An incubator shaker is lifted on top of another and pushed back from the front, since nobody can get behind. It needs something to stop against, in the place where its side bolts line up.

- The stop sits on the lower cabinet's flat top, behind the upper unit's base.
- The base's rear face is a tube 1,146 mm wide and 70 mm high, with a 5 mm radius along its lower edge.
- The lower cabinet has three M6 threads, 15 mm behind that face, at the middle and 254 mm to each side.
- The cabinet's back lies 36 mm behind the face. Nothing may project beyond it.
- The side bolts stand 613 mm to each side of the middle. They allow 0.75 mm of error, and the unit must end up square.
- Push: 600 N, for a 2 kN unit at a friction of 0.3.
- 400 a year.

A foot to bolt down and an upright face to push against make an angle, so this is a length of 25 × 25 × 3 mm steel angle, sawn and drilled.

The upright leg faces the base. The tube's rounded edge takes up the first 5 mm, which leaves 20 mm of flat contact. At 612 mm long, the leg also squares the unit as it arrives. The foot points backwards and ends 11 mm inside the cabinet's back.

Three 6.6 mm holes sit 15 mm behind the contact face. Their 0.3 mm of play can turn the stop, and out at the side bolts that grows to 0.3 × 613 / 254 = 0.72 mm, nearly all of the 0.75 mm that they allow. So the stop must be pushed back against all three of its bolts before they are tightened. It then sits square, and the 0.3 mm by which it has moved back is well inside the 0.75 mm.

If the push lands at the top of the leg, the stop tips about the foot's rear edge, 10 mm behind the bolts. They then hold 600 × 25 / 10 = 1,500 N, or 500 N each, which is little for M6.

CAD program (build123d, mm):

```python
"""Rear stop."""

from build123d import *

FRONT = (1, 0, 0)
REAR = (-1, 0, 0)
RIGHT = (0, 1, 0)
UP = (0, 0, 1)
CUT = Mode.SUBTRACT
CLEAR = {2.9: 3.2, 3: 3.4, 3.5: 4, 4: 4.5, 4.2: 4.5, 4.8: 5.5, 5: 5.5, 6: 6.6, 8: 9, 12: 13.5}  # hole for each screw
DEPTH = 686
X_MID = -DEPTH / 2
BASE_L = 614
STACK_PITCH = 254
STACK = [k * STACK_PITCH for k in (-1, 0, 1)]
STOP_L, STOP_W, STOP_T = 612, 25, 3
STOP_X = X_MID - BASE_L / 2 - 15


def on(point, way=UP, along=None):
    """A place whose z points along way."""
    return Plane(point, along or (RIGHT if way in (FRONT, REAR) else FRONT), way).location


def slab(x, y, z, mode=Mode.ADD):
    """A box between two values on each axis."""
    with Locations(tuple(sum(span) / 2 for span in (x, y, z))):
        Box(*(abs(b - a) for a, b in (x, y, z)), mode=mode)


def about(middle, size):
    return middle - size / 2, middle + size / 2


def holes(points, way, d, reach=8):
    with Locations(*[on(p, way) for p in points]):
        Cylinder(d / 2, 2 * reach, mode=CUT)


def angle_section(w, h, wall, length):
    with BuildPart() as bar:
        slab(about(0, length), (0, w), (0, wall))
        slab(about(0, length), (0, wall), (0, h))
    return bar.part


with BuildPart() as stop:
    add(angle_section(STOP_W, STOP_W, STOP_T, STOP_L))
    holes([(x, X_MID - BASE_L / 2 - STOP_X, 0) for x in STACK], UP, CLEAR[6])

result = stop.part
```
